Each suction cup of a glass lifter hangs from a 50 mm square arm by this piece, needed 1,200 times a year, which takes 981 N from the arm in any direction. Its flat seat (z = 0) lies on a 174 mm metal insert with M6 threads on a 132 mm circle at 45, 90, 135, 225, 270 and 315 degrees from the arm's direction; a vacuum elbow, 14 mm across with a G1/8 thread, enters 48 mm off centre at 90 degrees, and rubber surrounds the seat at 156 mm. The arm's axis runs at z = 42, where a 10 mm pin crosses it, and the cup must rock about 3 degrees on that pin and no further.

Disc, ears and stops in one piece would be a lot of milling, and 1,200 a year pays for a die. Gravity-cast A356 is light and tough enough, with 2 degrees of draft and 2 mm radii in the corners.

The disc is 155 mm across and 7 mm thick, which is enough thread for the elbow. Two ears, 52 mm apart and 10 mm thick at the root, straddle the arm. At 50 mm they would be too close: the draft would open the gap to only 50 + 2 x 11 x tan 2° = 50.8 mm at z = 18, where the sides of the rocking arm come lowest above its 4 mm corners. A rolled tube may be 50.5 mm wide before paint and the cast gap 0.5 mm narrow, so some cups would jam. From 52 mm the gap opens to 52.8 mm there, which at worst leaves 52.8 - 0.5 - 50.5 = 1.8 mm for paint and play. A sideways 981 N at pin height bends one ear, 126 mm long at its foot, to 981 x 35 / 2,100 = 16 MPa. Two gussets behind each ear stiffen it, set 34 mm apart so that the elbow fits between them.

Two low ribs under the arm, 52 mm from the pin, leave 3 mm of gap and so stop the rocking at about 3 degrees. The seat is faced, and the holes are drilled in a jig.

CAD program (build123d, mm):

```python
"""Cup disc."""

import math
from build123d import *

PITCH = {3: 0.5, 4: 0.7, 5: 0.8, 6: 1, 8: 1.25, 10: 1.5, 12: 1.75, 16: 2, 20: 2.5}
TAP_DRILL = {3: 2.5, 4: 3.3, 5: 4.2, 6: 5, 8: 6.8, 10: 8.5, 12: 10.2, 16: 14, 20: 17.5}
G18 = (9.73, 0.907, 8.8)
POINT = 0.3
TUBE = 50
PIN_HOLE = 10.5
CUP_PIN = 73
INSERT_BACK = 31
DISC_D, DISC_T, DISC_PCD, DISC_PORT = 155, 7, 132, 48
DISC_SCREWS = [(DISC_PCD / 2 * math.cos(math.radians(a)), DISC_PCD / 2 * math.sin(math.radians(a))) for a in (45, 90, 135, 225, 270, 315)]
EAR_GAP, EAR_T, EAR_L, EAR_END, EAR_TOP, DRAFT, CAST_R = 52, 10, 63, 18, 54, 2, 2  # the gap clears the widest painted tube
GUSSET_X = 17
GUSSET_T = 6
GUSSET_H = 26
GUSSET_OUT = 58
ROCK_X = 52
ROCK_GAP = 3
SIDES = (-1, 1)


def tan(angle):
    return math.tan(math.radians(angle))


def outline(points, plane=Plane.XY):
    """A sketch through points (u, v) or (u, v, corner radius)."""
    with BuildSketch(plane) as sketch:
        with BuildLine():
            Polyline([p[:2] for p in points], close=True)
        make_face()
        for u, v, r in (p for p in points if len(p) == 3):
            fillet(sketch.vertices().sort_by_distance((u, v, 0))[0], r)
    return sketch.sketch


def section(points):
    """Half a round piece, (radius, z), to be revolved."""
    return outline(points, Plane.XZ)


def drilled(at, along, d, depth, **more):
    """A hole, with its depth to the drill's tip."""
    return {"at": list(at), "along": list(along), "d": d, "depth": depth, **more}


def tapped(at, along, size, length, depth=None):
    """A coarse metric thread, or one given as (major, pitch, drill), in a hole that is drilled three pitches deeper."""
    major, pitch, d = size if isinstance(size, tuple) else (size, PITCH[size], TAP_DRILL[size])
    return drilled(at, along, d, depth or round(length + 3 * pitch + POINT * d, 1), tap=major, pitch=pitch, tap_depth=length)


def bores(holes):
    """The room that these holes take."""
    rooms = []
    for h in holes:
        r, tip = h.get("ream", h["d"]) / 2, h["depth"]
        mouth = [(h["tap"] / 2, 0), (h["tap"] / 2, h["tap_depth"]), (r, h["tap_depth"])] if "tap" in h else [(r, 0)]
        with BuildPart() as room:
            revolve(section([(0, 0), *mouth, (r, tip - 2 * r * POINT), (0, tip)]), Axis.Z)
        rooms.append(Plane(h["at"], z_dir=h["along"]) * room.part)
    return rooms


def through(points, z, d, thickness):
    return [drilled((x, y, z), (0, 0, -1), d, round(thickness + 1 + POINT * d, 1)) for x, y in points]


DISC_PIN = CUP_PIN - INSERT_BACK
DISC_HOLES = [*through(DISC_SCREWS, DISC_T, 6.6, DISC_T), tapped((0, DISC_PORT, DISC_T), (0, 0, -1), G18, DISC_T + 2),
              drilled((0, EAR_GAP / 2 + EAR_T, DISC_PIN), (0, -1, 0), PIN_HOLE, round(EAR_GAP + 2 * EAR_T + 4))]


def drafted(middle, thickness, height, plane):
    """A rib's cross-section, of this thickness where it leaves the disc."""
    side = [(thickness / 2 - (z - DISC_T) * tan(DRAFT), z) for z in (DISC_T - 1, height)]
    return outline([(middle + u, z) for u, z in side] + [(middle - u, z) for u, z in side[::-1]], plane)


def inside_corners(part):
    """The edges at which two faces of a part meet in a sharp hollow."""
    corners = []
    for edge in part.edges():
        normals = [face.normal_at(edge @ 0.5) for face in part.faces() if edge in face.edges()]
        if len(normals) == 2 and normals[0].dot(normals[1]) < 0.95 and part.is_inside(edge @ 0.5 + (normals[0] - normals[1]) * 0.05):
            corners.append(edge)
    return corners


def disc_casting():
    end = [(EAR_L, DISC_T - 1), (EAR_L - 1, EAR_END, 4)]
    ear_side = outline([*end, (0, EAR_TOP + 4, 22), *[(-x, *rest) for x, *rest in end[::-1]]], Plane.XZ)
    ear_section = drafted((EAR_GAP + EAR_T) / 2, EAR_T, EAR_TOP + 4, Plane.YZ)
    with BuildPart() as ear:
        extrude(ear_side, DISC_D / 2, both=True)
        extrude(ear_section, DISC_D / 2, both=True, mode=Mode.INTERSECT)
    root = (EAR_GAP + EAR_T) / 2
    gusset_side = outline([(root, DISC_T - 1), (GUSSET_OUT + 0.8, DISC_T - 1), (root, GUSSET_H + DISC_T)], Plane.YZ)
    gusset_section = drafted(0, GUSSET_T, GUSSET_H + DISC_T, Plane.XZ)
    with BuildPart() as gusset:
        extrude(gusset_side, GUSSET_T, both=True)
        extrude(gusset_section, DISC_D / 2, both=True, mode=Mode.INTERSECT)
    stops = [drafted(s * ROCK_X, GUSSET_T, DISC_PIN - TUBE / 2 - ROCK_GAP, Plane.XZ) for s in SIDES]
    with BuildPart() as disc:
        revolve(section([(0, 0), (DISC_D / 2, 0), (DISC_D / 2 - DISC_T * tan(DRAFT), DISC_T, 1.5), (0, DISC_T)]), Axis.Z)
        for turn in (0, 180):
            add(ear.part, rotation=(0, 0, turn))
            with Locations([(s * GUSSET_X, 0, 0) for s in SIDES]):
                add(gusset.part, rotation=(0, 0, turn))
        for stop in stops:  # ribs under the arm end the cup's rocking
            extrude(stop, root, both=True)
        fillet(inside_corners(disc.part), CAST_R)
    return disc.part


with BuildPart() as disc:
    add(disc_casting())
    add(bores(DISC_HOLES), mode=Mode.SUBTRACT)

result = disc.part
```
